The drive screw of a linear module is held lengthwise at one end only. This piece supports the other end and stops the carriage. Datum: the rail's end face; heights from the module's underside, widths from its middle.
- Bearing: 6 x 19 x 6 mm, fixed on the shaft from 2 to 8 mm beyond the rail, axis 23 mm high. The screw keeps its full 12 mm diameter up to 0.5 mm beyond the rail, and the shaft ends at 10 mm. It may grow 0.3 mm relative to the rail and must not be loaded lengthwise.
- Rail: four M4 screws at ±26 mm, 5 and 13.5 mm high; two 3 mm dowels at ±15 mm, 3.5 mm high, standing out 3.5 mm. The shaft must settle the final position.
- Two bumpers at ±10.6 mm, 14.5 mm high, snap in with a 3 mm neck, 2.8 mm long, and a 4 mm barb.
- Blow: 30 kg at 250 mm/s, with the drive's peak thrust of 1015 N still pushing.
- Clear of the machine base; 600 a year.

With no steady thrust to carry, the plate is sized by what it encloses. At 11 mm it surrounds the shaft's end, which stops 1 mm inside the open outer face. It is milled from 6061-T6 flat bar and anodised, with the bearing seat masked.

The seat is bored 10 mm deep for a bearing 6 mm wide. A 1 mm lip with a 13 mm opening closes the rail side. The bearing stands 1 mm off that lip and has 3 mm of seat on its outer side, so 0.3 mm of growth only makes it slide.

Dowel holes are placed from the finished seat and made 3.06 mm, which lets the shaft centre the plate before its screws are tightened.

Notches at the lower sides leave a 6 mm foot under the M4 heads. The bumpers' 3 mm holes open to 4.5 mm behind the neck, where the barbs spread. The lower edge is 0.5 mm above the base.

CAD program (build123d, mm):

```python
"""Far plate."""

from build123d import *

AXIS_Z = 23  # drive screw and its bearing
SIDES = (-1, 1)
LEAD_IN = 0.5
CLEAR = {2.5: 2.9, 3: 3.4, 4: 4.5, 5: 5.5}  # ISO 273 medium
RAIL_W = 60
END_M = 4
END_Y = 26
END_Z = (5, 13.5)
END_HOLES = [(s * END_Y, z) for s in SIDES for z in END_Z]
DOWEL_L = 8
DOWEL_IN = 4.5
DOWEL_ROOM = 1
DOWEL_DEPTH = DOWEL_L - DOWEL_IN + DOWEL_ROOM  # blind in the plate, so that the dowels are captive
DOWEL_PILOT, DOWEL_HOLE_D = (2.8, DOWEL_DEPTH + 1), 3.06  # the play lets the carriage centre the plate, through the shaft, before it is screwed tight
DOWEL_HOLES = [(s * 15, 3.5) for s in SIDES]
SUPPORT_Z, SUPPORT_R, SUPPORT_C = (0.5, 43), 3, 0.6
NOTCH_Y, NOTCH_Z, NOTCH_R = 21.3, 18.3, 4.2  # room for the screw heads
FAR_T, FAR_FOOT = 11, 6
FAR_BEARING = (6, 19, 6)
FAR_LIP = 1
FAR_LIP_D = 13
SMALL_C = 0.3
BUMPER_NECK = (3, 2.8)
BARB_ROOM_D = 4.5
BUMPER_HOLES = [(s * 10.6, 14.5) for s in SIDES]
MAX = (Align.CENTER, Align.CENTER, Align.MAX)


def facing(way, points):
    """Places on a face that looks that way."""
    return Locations(*[Plane(origin=p, z_dir=way) for p in points])


def end_face(x, way, holes):
    """Places (y, z) on a face across the rail."""
    return facing((way, 0, 0), [(x, y, z) for y, z in holes])


def hole(d, depth, lead_in=0):
    Cylinder(d / 2, depth, align=MAX, mode=Mode.SUBTRACT)
    if lead_in:
        Cone(d / 2, d / 2 + lead_in, lead_in, align=MAX, mode=Mode.SUBTRACT)


def support_outline(top=SUPPORT_Z[1]):
    with BuildSketch() as outline:
        with Locations((0, SUPPORT_Z[0])):
            Rectangle(RAIL_W, top - SUPPORT_Z[0], align=(Align.CENTER, Align.MIN))
        fillet(outline.vertices().group_by(Axis.Y)[0], SUPPORT_R)
        chamfer(outline.vertices().group_by(Axis.Y)[-1], SUPPORT_C)
    return outline.sketch


def screw_notches():
    with BuildSketch() as notches:
        with Locations(*[(s * (NOTCH_Y + RAIL_W / 4), NOTCH_Z) for s in SIDES]):
            RectangleRounded(RAIL_W / 2, 2 * NOTCH_Z, NOTCH_R, align=(Align.CENTER, Align.MAX))
    return notches.sketch


with BuildPart() as plate:
    extrude(Plane.YZ * support_outline(), amount=FAR_T)
    extrude(Plane.YZ.offset(FAR_FOOT) * screw_notches(), amount=FAR_T, mode=Mode.SUBTRACT)
    chamfer(plate.faces().sort_by(Axis.X)[-1].edges(), LEAD_IN)
    with end_face(FAR_T, 1, [(0, AXIS_Z)]):
        hole(FAR_BEARING[1], FAR_T - FAR_LIP, LEAD_IN)
        hole(FAR_LIP_D, FAR_T)
    with end_face(0, -1, END_HOLES):
        hole(CLEAR[END_M], FAR_FOOT)
    with end_face(0, -1, DOWEL_HOLES):
        hole(DOWEL_HOLE_D, DOWEL_DEPTH, SMALL_C)
        hole(*DOWEL_PILOT)
    with end_face(FAR_T, 1, BUMPER_HOLES):
        hole(BUMPER_NECK[0], FAR_T)
        hole(BARB_ROOM_D, FAR_T - BUMPER_NECK[1])

result = plate.part
```
